Our placement head advances component tape with a pin: an air cylinder drops it into a sprocket hole, then the head moves sideways. Please design the pin.

Heights are in mm above the tape's top face, with the pin raised. The tape is 0.8 thick and its holes are 1.5 across. Parts of the lane beside them rise to 2.5. A guide bush, bore 3.2, spans 11 to 23; the raised pin must not hang below it. The cylinder's plain 3 mm rod ends at 40.2 and its nose at 45. It pushes down 15 mm with up to 8 N.

An inductive sensor has to see the raised pin. Its face is 5.25 behind the axis, at heights 39 to 47, and it detects steel within 2.5.

Sideways pull at the tape: film 2.6 N + brake 1.4 N + reel 0.4 N = 4.4 N. It works dry, in paper dust, about 1,000 strokes an hour. Yearly need: 600.

The tip is 1.3 mm thick, which leaves 0.2 mm of play in the sprocket hole, and tapers to 0.6 mm to find it. Lowered, it reaches 2.2 mm below the tape. The thin part is 5.5 mm long, so the pin only widens above the lane. Its root carries 4.4 N x 2.9 mm = 12.8 N mm, or about 59 MPa.

The shank is 2.96 mm thick. Its 0.24 mm of play in the bush lets bush and cylinder be slightly out of line, while the bush takes the side pull. The head starts 26 mm above the tip, so it reaches the bush only at the end of the stroke.

The head is 8.5 mm across and passes 1 mm from the sensor. A 3.02 mm socket takes the cylinder's rod, and an M3 set screw across the head grips it.

The pin is turned from 16MnCr5. Shank and tip are case-hardened and ground against wear, over a tough core; the sensor also needs steel.

The part in CadQuery (millimetres):

```python
"""Drag pin. Its tip enters the tape's 1.5 sprocket holes; a set screw holds its head on the cylinder's rod.
z runs up from the tip, which stands 12 above the tape's top face when the pin is raised."""

import cadquery as cq

POINT = 0.3  # a drill's point over its diameter
PIN_STROKE = 15
PIN_GUIDE_H = 12
PIN_L = 32
PIN_HEAD, PIN_SOCKET, PIN_SHANK = 8.5, (3.02, 3.8), [(0.3, 0), (0.65, 1), (0.65, 5.5), (1.48, 6.5), (1.48, PIN_GUIDE_H - 1 + PIN_STROKE)]
PIN_DRILL = 2.8
PIN_SCREW_Z = 29.5


def turned(profile, z=0):
    """Revolves a profile (radius, z) about z."""
    return cq.Workplane("XZ", origin=(0, 0, z)).polyline(profile).close().revolve(360, (0, 0), (0, 1))


def drill(d, depth, z):
    """A blind hole's tool, down from z, with its point."""
    return turned([(0, 0), (d / 2, 0), (d / 2, -depth), (0, -depth - POINT * d)], z)


pin = turned([(0, 0), *PIN_SHANK, (PIN_HEAD / 2, PIN_SHANK[-1][1]), (PIN_HEAD / 2, PIN_L), (0, PIN_L)])
socket = cq.Workplane("XY", origin=(0, 0, PIN_L)).circle(PIN_SOCKET[0] / 2).extrude(-PIN_SOCKET[1])
screw = cq.Workplane("XZ", origin=(0, -0.3, PIN_SCREW_Z)).circle(3 / 2).extrude(PIN_HEAD - 0.3)

result = pin.cut(socket).cut(drill(PIN_DRILL, PIN_SOCKET[1] + 0.7, PIN_L)).cut(screw)
```
